- Upper front panel of a robot's column, with a camera window and a lit push button that visitors press (10 N).
- Datum: column axis, heights from the floor, angles from straight ahead.
- Skin radius 102 mm, up to a shoulder cap at 1,000 mm.
- Seam line with the cover around it: 0° at 852 mm, 27° at 864, 49° at 926, 79° at 1,004.
- Depth camera behind: 80 mm wide, front 76 mm ahead of the axis at height 958, looking 15° down.
- Its window pane: 91.4 × 21.4 × 1.5 mm, corners 7.7 mm.
- Button: M16 barrel, 28 mm head, height 900. A glowing disc of 40 × 1.5 mm lies under it.
- Bracket face 70 mm ahead, 4 mm holes at x ±28, height 890.
- Yearly need: 3,000.

The camera looks downward from behind a round skin, so its pane has to sit deep and flat. The panel is a 3 mm PC-ABS moulding with a well whose seat is 84 mm ahead of the axis, 18 mm behind the skin. The lower side of the well drops 16 mm on its way out to the skin, which keeps the sill out of the downward view. The opening behind the pane is 84 × 16 mm and leaves a ledge to glue it to.

A second, round well seats the glowing disc 97.5 mm ahead, so a ring of it shows round the button's head. Its hole is 16.2 mm. Both wells have walls of about 2.5 mm and 1.3 mm radii on their backs.

Two cored 7 mm bosses run back to the bracket and take thread-forming screws from inside. The edge keeps 0.2 mm from the seam line. The face is painted.

The model, in FreeCAD:

```python
"""Chest panel."""

import FreeCAD as App
import Part
from FreeCAD import Vector
from math import degrees, hypot, radians, tan

WALL = 3
THIN_WALL = 2.5
SEAM = 0.2  # each cover stands back this far from a seam
CORNER_R = 1.3
COLUMN_R = 102
FLARE_Z = 468  # the column starts to flare here
SHOULDER_Z = 1000
CHEST_EDGE = [(79, 1004), (67, 982), (59, 962), (49, 926), (39, 888), (27, 864), (14, 854), (0, 852)]
WINDOW_W, WINDOW_H, WINDOW_R, WINDOW_Z, WINDOW_Y = 92, 22, 8, 958, 84
SILL_DROP = 17
BUTTON_Z = 900
BUTTON_Y = 99
HALO_D, HALO_T = 40, 1.5
PANEL_THREAD = 16  # M16 x 1 panel fittings in holes of 16.2 (IEC 60947-5-1)
BOSS_D = 7
PILOT_D = 2.8
CROSS_Y = 70
FRONT_FIX_X = 28
CHEST_FIX_Z = 885
FRONT_ROW = 5
CHEST_BOSS_Z = CHEST_FIX_Z + FRONT_ROW


def slope(angle):
    return tan(radians(angle))


def facing_front(origin):
    """A place whose z axis points to the front; its x axis is the robot's."""
    return App.Placement(Vector(*origin), App.Rotation(Vector(1, 0, 0), 90))


def peg(origin, diameter, length, draft=0.75):
    """A round boss or well that widens from its origin by the draft."""
    solid = Part.makeCone(diameter / 2, diameter / 2 + length * slope(draft), length)
    solid.Placement = facing_front(origin)
    return solid


def rounded_rectangle(width, height, radius, y=0, z=0):
    """A wire parallel to the XY plane, centred on x = 0 and the given y."""
    arcs = []
    for k, (side, end) in enumerate([(1, 1), (-1, 1), (-1, -1), (1, -1)]):
        centre = Vector(side * (width / 2 - radius), y + end * (height / 2 - radius), z)
        arcs.append(Part.makeCircle(radius, centre, Vector(0, 0, 1), 90 * k, 90 * k + 90))
    edges = []
    for arc, following in zip(arcs, arcs[1:] + arcs[:1]):
        edges += [arc, Part.makeLine(arc.Vertexes[-1].Point, following.Vertexes[0].Point)]
    return Part.Wire(edges)


def pad(origin, width, height, radius, length, draft=1.5, drop=0):
    """A rib or pocket that widens from its origin by the draft; drop slopes its lower side further."""
    more = length * slope(draft)
    wires = [
        rounded_rectangle(width + 2 * grow, height + 2 * grow + fall, radius + grow, -fall / 2, depth)
        for depth, grow, fall in ((0, 0, 0), (length, more, drop))
    ]
    solid = Part.makeLoft(wires, True, True)
    solid.Placement = facing_front(origin)
    return solid


def column(inset=0, top=SHOULDER_Z + 2):
    """The column above its flare, inset from the skin."""
    return Part.makeCylinder(COLUMN_R - inset, top - FLARE_Z, Vector(0, 0, FLARE_Z))


EDGE_STEPS = [0.5 + 0.5 * (k / 24) * (0.3 + 0.7 * abs(k / 24)) for k in range(-24, 25)]


def along_edge(edge, grow):
    """Angles and heights along a panel's edge; grow moves the edge outward."""
    curve = Part.BSplineCurve()
    curve.interpolate([Vector(COLUMN_R * radians(a), z, 0) for a, z in edge + [(-a, z) for a, z in edge[-2::-1]]])
    length = curve.length()
    spots = []
    for s in EDGE_STEPS:
        point, tangent = curve.getD1(curve.parameterAtDistance(s * length, curve.FirstParameter))
        tangent.normalize()
        p = point + Vector(-tangent.y, tangent.x, 0) * grow
        spots.append((degrees(p.x / COLUMN_R), p.y))
    return spots


def sector(edge, grow):
    """All that lies within a panel's edge, seen from the column axis."""
    outline = along_edge(edge, grow)
    wires = []
    for depth in (5, 200):
        spots = [Vector(depth * slope(angle), -depth, z) for angle, z in outline]
        curve = Part.BSplineCurve()
        curve.interpolate(Points=spots, Parameters=EDGE_STEPS)
        wires.append(Part.Wire([curve.toShape(), Part.makeLine(spots[-1], spots[0])]))
    return Part.makeLoft(wires, True, True)


def under_skin(feature):
    """A boss, rib or well, trimmed where it runs into the column's wall."""
    return feature.common(column(WALL / 2))


def window_well(grow=0):
    return pad((0, grow - WINDOW_Y, WINDOW_Z + 0.2 * grow), WINDOW_W + 2 * grow, WINDOW_H + 1.6 * grow, WINDOW_R + 0.8 * grow, 20 + grow, 2, SILL_DROP * (1 + grow / 20))


def button_well(grow=0):
    return peg((0, grow + HALO_T - BUTTON_Y, BUTTON_Z), HALO_D + 1 + 2 * grow, 10, 3)


def well_rim(shape, height):
    """The edges where the well at that height meets the inside of the wall."""
    return [
        e for e in shape.Edges
        if all(abs(hypot(v.X, v.Y) - (COLUMN_R - WALL)) < 0.01 and abs(v.Z - height) < 30 for v in e.Vertexes)
    ]


def add_front_bosses(shape, heights):
    """Cored bosses that the screws of the cross brackets go into."""
    spots = [(x, -CROSS_Y, z) for x in (-FRONT_FIX_X, FRONT_FIX_X) for z in heights]
    shape = shape.multiFuse([under_skin(peg(spot, BOSS_D, 35, 0.6)) for spot in spots]).removeSplitter()
    return shape.cut([peg(spot, PILOT_D, 25, -0.55) for spot in spots])


panel = column(0, SHOULDER_Z - SEAM).cut(column(WALL))
panel = panel.common(sector(CHEST_EDGE, -SEAM)).removeSplitter()
for well, height in ((window_well(THIN_WALL), WINDOW_Z), (button_well(THIN_WALL), BUTTON_Z)):
    panel = panel.fuse(under_skin(well)).removeSplitter()
    panel = panel.makeFillet(CORNER_R, well_rim(panel, height))
panel = panel.cut([window_well(), button_well()])

window = Part.Face(rounded_rectangle(WINDOW_W - 8, WINDOW_H - 6, WINDOW_R - 3)).extrude(Vector(0, 0, 30))
window.Placement = facing_front((0, -75, WINDOW_Z))
button_hole = peg_hole = Part.makeCylinder(PANEL_THREAD / 2 + 0.1, 30, Vector(0, -75, BUTTON_Z), Vector(0, -1, 0))
panel = panel.cut([window, button_hole])
panel = add_front_bosses(panel, [CHEST_BOSS_Z])

result = panel.removeSplitter()
Part.show(result)
```
